Twelve of these grip a block of ice and turn it against a blade. They sit in the underside of an aluminium holder, eight at 53 mm radius and four at 25 mm. Each has its own boss, 7 mm across at the end, with a reamed hole 3.00 mm wide and 9.5 mm deep.

The holder presses down with about 145 N and turns the ice with up to 8 Nm. At its lowest point the boss ends stand 12.5 mm above the raised blade, and the spikes must clear that by at least 2 mm. They live in melt water, touch food, and must never drop out or sink in. With 3,000 machines a year we need 36,000.

At 36,000 a year the blank is cold-headed from stainless 304 wire, and only the point is turned. The steel suits food and melt water.

The spike stands 10 mm out of its boss, which leaves 2.5 mm over the raised blade. The last 4 mm taper to a point with a 0.4 mm flat, so 12 N on each spike is enough to start a bite.

The shank is 3.02 mm thick, 0.02 mm over its hole, and goes 8 mm in. A short lead-in starts it straight. A 5 mm collar, 1.2 mm thick, takes the force of the press and seats on the boss, so every spike ends at the same depth and can't sink further.

If all twelve share 8 Nm, each carries about 15 N. Even at the very tip that bends the shank with only 57 MPa.

CAD program (CadQuery, mm):

```python
"""Spike."""

import cadquery as cq

SPIKE_D, SPIKE_OUT, SPIKE_IN, SPIKE_POINT, SPIKE_COLLAR = 3, 10, 8, 4, (2.5, 1.2)


def spike_shank():
    """From the collar, which takes the press and seats on the holder, to the lead-in of the knurled end."""
    r, (collar, t) = SPIKE_D / 2 + 0.01, SPIKE_COLLAR
    return [(r, -t), (collar, -t), (collar, 0), (r, 0), (r, SPIKE_IN - 0.8), (r - 0.25, SPIKE_IN), (0, SPIKE_IN)]


shank = spike_shank()
spike = (
    cq.Workplane("XZ")
    .polyline([(0, -SPIKE_OUT), (0.2, -SPIKE_OUT), (shank[0][0], SPIKE_POINT - SPIKE_OUT), *shank])
    .close()
    .revolve(360, (0, 0, 0), (0, 1, 0))
)

result = spike
```
